A tailless drone gets its yaw stability from a fin at each wing tip. Please design the right one. It should add at least 0.017 m² of side area and stand upward, because the aircraft lands on its belly.

Take the centre of the wing's tongue at the tip face as datum. The tongue is 36 mm fore and aft, 7 mm high and projects 18 mm. An M3 thread in it opens downward, 9 mm out from the face. The wing's end section is 170 mm long and 18 mm thick. Its nose lies 76 mm ahead of the datum and 5 mm below it, its tail 94 mm behind and 1 mm above.

The span limit leaves 215 mm outboard of the face. Allow 10 N of side load at mid-height. Clubs will break these and change them in the field. Thirty a year.

Because it will be broken and replaced, the winglet is one separate piece on one screw. It is sintered PA12 with a 0.85 mm skin, hollow except near the leading and trailing edges, at the tip and round the socket.

The wing's section runs out 32 mm, turns up through 74° on a 26 mm radius, and continues as a 180 mm fin. The smooth bend avoids a sharp inside corner. The fin tapers from 152 to 80 mm chord, so its side area is 180 × 116 × sin 74° = 0.020 m². It reaches about 110 mm outboard.

The socket is 36.3 × 7.3 mm and 18.3 mm deep, 0.15 mm clear on each side of the tongue. Its block reaches down to the lower skin, so the screw head bears on solid material. The 10 N load, about 105 mm up, puts roughly 1 N m on the joint. The screw holds the tongue down on the socket's floor, with 0.3 mm free above it, so the screw takes that load too. It stands 9 mm from either end of the tongue and is pulled with 1050 / 9, about 120 N. That is light for an M3 screw, and the 7 MPa under a 5.7 mm head is light for PA12.

The model, in CadQuery:

```python
"""Right winglet, in the aircraft's axes: x forward, y to the left wing, z up. The brief's datum lies at (-216, -635, 124)."""

import math
from functools import cache
import cadquery as cq

WING_TOP, WING_BOTTOM = (1, (18, 24, 17, 10, 6)), (1, (10, 9.5, 8.5, 10, 7))  # reflexed, 11% thick
WING_Z, TRAILING_EDGE = 122, 1.2
TIP_Y = 635
TIP_ROW = (TIP_Y, -140, -310, -3, 3, 12, 6)  # 2 degrees of washout
WINGLET_FOOT, WINGLET_BEND, WINGLET_ANGLE, WINGLET_FIN = 32, 26, 74, 180
WINGLET_KNEE_X, WINGLET_NOSE_X, WINGLET_TAIL_X, WINGLET_HALF = -158, -232, -312, 3.2
WING_WALL = 0.85
END_RIB = 1.5
PLAY = 0.15
M3_CLEAR = 3.4
TONGUE_X, TONGUE_Z, TONGUE, TIP_SCREW_Y, TIP_SEAT_Z = -216, 124, (36, 18, 7), 644, 118  # winglet tongue
FAR = 400


def ordinate(shape, u):
    power, weights = shape
    return math.sqrt(u) * (1 - u) ** power * sum(w * math.comb(4, k) * u**k * (1 - u) ** (4 - k) for k, w in enumerate(weights))


@cache
def fullest(shape):
    return max(ordinate(shape, k / 200) for k in range(201))


def height(row, u, side):
    """The upper (1) or lower (-1) surface above WING_Z, at u of the row's chord."""
    nose, tail, over, under = row[3:7]
    wing, size = (WING_TOP, over) if side > 0 else (WING_BOTTOM, under)
    half = size * ordinate(wing, u) / fullest(wing)
    return nose + (tail - nose) * u + side * (half + u * TRAILING_EDGE / 2)


def between(a, b, t):
    return tuple(p + (q - p) * t for p, q in zip(a, b))


def skin_z(x, side):
    """The height of the skin at x of the tip section."""
    return WING_Z + height(TIP_ROW, (TIP_ROW[1] - x) / (TIP_ROW[1] - TIP_ROW[2]), side)


def camber_z(x):
    return (skin_z(x, 1) + skin_z(x, -1)) / 2


def thickness(x):
    return skin_z(x, 1) - skin_z(x, -1)


def spaced(turn):
    """Stations along a chord, close at the nose."""
    sweep = 0.85 * math.pi
    return (1 - math.cos(sweep * turn)) / (1 - math.cos(sweep))


def surface(row, turn):
    """A point of a row's section; turn runs from -1 (tail, below) over the nose to 1. A winglet's row ends in its rise and lean."""
    u = spaced(turn)
    rise, lean = row[7], math.radians(row[8])
    h = height(row, u, 1 if turn > 0 else -1)
    return cq.Vector(row[1] + (row[2] - row[1]) * u, row[0] - h * math.sin(lean), WING_Z + rise + h * math.cos(lean))


def sections(rows, wall=0.0, first=0.0, last=1.0):
    """The rows' outlines or, with a wall, those of the room inside, from turn first to turn last."""
    outlines = []
    for k, row in enumerate(rows):
        before, after = rows[max(k - 1, 0)], rows[min(k + 1, len(rows) - 1)]
        lean = math.radians(row[8])
        halves = []
        for side in (-1, 1):
            halves.append([])
            for turn in (side * (first + (last - first) * n / 14) for n in range(15)):
                point = surface(row, turn)
                if wall:
                    along = surface(row, turn + 0.002) - surface(row, turn - 0.002)
                    inward = along.cross(cq.Vector(0, math.cos(lean), math.sin(lean))).normalized()
                    normal = along.cross(surface(after, turn) - surface(before, turn)).normalized()
                    point += inward * (wall / abs(normal.dot(inward)))
                halves[-1].append(point)
        below, above = halves[0][::-1], halves[1]
        curves = [below, above] if first else [below + above[1:]]
        edges = [cq.Edge.makeSpline(points, parameters=list(range(len(points)))) for points in curves]
        if not first:  # lower and upper skin part at the leading edge
            edges = [edges[0].trim(0, 14), edges[0].trim(14, 28)]
        edges += [cq.Edge.makeLine(a[-1], b[0]) for a, b in zip(curves, curves[1:] + curves[:1])]
        outlines.append(cq.Wire.assembleEdges(edges))
    return outlines


def winglet_rows(short=0.0):
    """The tip section runs out along the foot, round the bend and up the canted fin."""
    arc = math.radians(WINGLET_ANGLE) * WINGLET_BEND
    length, rows = WINGLET_FOOT + arc + WINGLET_FIN, []
    for s in (0, *(WINGLET_FOOT + arc * k / 5 for k in range(6)), length - short):
        lean = min(max(s - WINGLET_FOOT, 0), arc) / WINGLET_BEND
        fin = max(s - WINGLET_FOOT - arc, 0)
        y = TIP_Y + min(s, WINGLET_FOOT) + WINGLET_BEND * math.sin(lean) + fin * math.cos(lean)
        rise = WINGLET_BEND * (1 - math.cos(lean)) + fin * math.sin(lean)
        out, up = min(s / (WINGLET_FOOT + arc), 1), fin / WINGLET_FIN
        nose = TIP_ROW[1] + (WINGLET_KNEE_X - TIP_ROW[1]) * out + (WINGLET_NOSE_X - WINGLET_KNEE_X) * up
        tail = TIP_ROW[2] + (WINGLET_TAIL_X - TIP_ROW[2]) * s / length
        over, under = between(TIP_ROW[5:7], (WINGLET_HALF, WINGLET_HALF), s / length)
        rows.append((y, nose, tail, TIP_ROW[3] * (1 - up), TIP_ROW[4] * (1 - up), over, under, rise, math.degrees(lean)))
    return rows


def winglet_loft(outlines):
    foot, bend, fin = (
        cq.Solid.makeLoft(stretch, len(stretch) == 2)
        for stretch in (outlines[:2], outlines[1:-1], outlines[-2:])  # foot, bend and fin
    )
    return cq.Workplane(obj=foot).union(cq.Workplane(obj=bend)).union(cq.Workplane(obj=fin))


def rib_hole(rear, front, rim=3.5):
    """A lightening hole for the rib at the tip."""
    high = min(thickness(rear), thickness(front)) - 2 * rim
    a, b = [(x, camber_z(x)) for x in (rear + high / 2, front - high / 2)]
    angle = math.degrees(math.atan2(b[1] - a[1], b[0] - a[0]))
    return (
        cq.Workplane("XZ", origin=(0, TIP_Y, 0))
        .pushPoints([between(a, b, 0.5)])
        .slot2D(math.dist(a, b) + high, high, angle)
        .extrude(END_RIB + 0.5, both=True)
    )


def make_left_winglet():
    frame = cq.Workplane(origin=(-100, TIP_Y, WING_Z)).box(2 * FAR, 2 * END_RIB, 100)
    # socket for the tongue, down to the lower skin
    socket = cq.Workplane(origin=(TONGUE_X, TIP_Y, TONGUE_Z - 5)).box(TONGUE[0] + 3, 2 * TONGUE[1] + 3, TONGUE[2] + 13)
    frame = frame.union(socket)

    tongue = cq.Workplane(origin=(TONGUE_X, TIP_Y, TONGUE_Z)).box(
        TONGUE[0] + 2 * PLAY, 2 * TONGUE[1] + 0.6, TONGUE[2] + 2 * PLAY
    )
    seat = cq.Workplane(origin=(TONGUE_X, TIP_SCREW_Y, TIP_SEAT_Z))
    screw_head = seat.circle(3.25).extrude(-10)
    screw = seat.circle(M3_CLEAR / 2).extrude(TONGUE_Z - TIP_SEAT_Z)

    # A skin that is hollow but for the frame printed inside it, less the cuts.
    skin = winglet_loft(sections(winglet_rows()))
    room = winglet_loft(sections(winglet_rows(2 * END_RIB), WING_WALL, first=0.15, last=0.85))
    return (
        skin.cut(room.cut(frame))
        .cut(rib_hole(-190, -160))
        .cut(tongue)
        .cut(screw_head)
        .cut(screw)
    )


left = make_left_winglet()

result = left.mirror("XZ")
```
